- Connects a moulded rubber gripper body to a robot's tool holder, carrying air, static charge and the gripper's weight.
- Above: an M5 × 0.8 port, 6 mm deep, with a gasket on its flat face. Tightened by spanner to 1 N m.
- Below: either of two rubber collars. Depths run from the collar's flat top face, free sizes as moulded:
  - bore 10.1 or 10.4 mm diameter, with a 0.3 mm lead-in;
  - a 45° ramp centred 4.1 mm down, opening to a groove of 12.1 or 12.2 mm diameter;
  - the groove ends at 5 mm and narrows back to the bore at 7 mm.
- The rubber may stretch by about a third during assembly.
- Air at −80 to +60 kPa must not leak; at +60 kPa it pushes the collar off with about 6 N.
- Users turn the body by hand to aim it, and it must then stay put.
- No insulating film between rubber and holder.
- 12,000 a year.

Spanner flats, a thread and a round seat on one axis suit turning from 12 mm hexagon bar. Nickel-plated free-cutting brass cuts quickly and keeps a conducting surface.

The 11.6 mm neck stretches either bore by 12 to 15%, and that grip is the seal. Below it the flange keeps the bar's flats, with its corners turned to 13.2 mm. The corners stand 0.8 mm proud of the neck, hook the lip and bed into the rubber to keep an aimed body in place; how firmly is to be tested. A cone with a 10.4 mm nose enters the collar's lead-in and opens it by up to 31%.

The stud is 5.2 mm long, which leaves 0.8 mm at the bottom of the port. Its 3.9 mm relief lets the hexagon seat on the gasket. With the 2 mm air bore that is the weakest section: about 114 MPa tension and at most 92 MPa shear at 1 N m, 196 MPa combined, against roughly 300 MPa yield for half-hard bar.

CAD program (CadQuery, mm):

```python
"""Large fitting."""

import math
import cadquery as cq

STUD_D = 5
STUD_CHAMFER = 0.6
RELIEF_D = 3.9
AIR_BORE = 2
EDGE_BREAK = 0.2
flats, hex_h, stud_l, relief_l = 12, 3, 5.2, 1.6
neck_d, neck_l, flange_d, nose_d, cone_l, spigot_l = 11.6, 4, 13.2, 10.4, 2, 7  # spigot

stud_r, relief_r, corner_r = STUD_D / 2, RELIEF_D / 2, flats / math.sqrt(3)
neck_r, flange_r = neck_d / 2, flange_d / 2
top, relief_top = hex_h + stud_l, hex_h + relief_l

# Head, with the edges of its corners broken
head = (
    cq.Workplane("XY")
    .circle(corner_r + EDGE_BREAK)
    .extrude(hex_h)
    .edges("%CIRCLE")
    .chamfer(2 * EDGE_BREAK)
)
# Spigot: cone, flange and neck
spigot = (
    cq.Workplane("XZ")
    .polyline([(0, -spigot_l), (nose_d / 2, -spigot_l), (flange_r, cone_l - spigot_l), (flange_r, -neck_l - EDGE_BREAK),
               (flange_r - EDGE_BREAK, -neck_l), (neck_r, -neck_l), (neck_r, 0), (0, 0)])
    .close()
    .revolve(360, (0, 0), (0, 1))
)
# The flats of the bar, on head and flange
bar = cq.Workplane("XY").polygon(6, 2 * corner_r).extrude(spigot_l, both=True)
# Stud, with its thread relief
stud = (
    cq.Workplane("XZ")
    .polyline([(0, hex_h), (relief_r, hex_h), (relief_r, relief_top), (stud_r, relief_top + stud_r - relief_r),
               (stud_r, top - STUD_CHAMFER), (stud_r - STUD_CHAMFER, top), (0, top)])
    .close()
    .revolve(360, (0, 0), (0, 1))
)

# Air bore, chamfered at its mouth
result = (
    head.union(spigot)
    .intersect(bar)
    .union(stud)
    .faces(">Z")
    .workplane()
    .cskHole(AIR_BORE, AIR_BORE + 2 * EDGE_BREAK, 90)
)
```
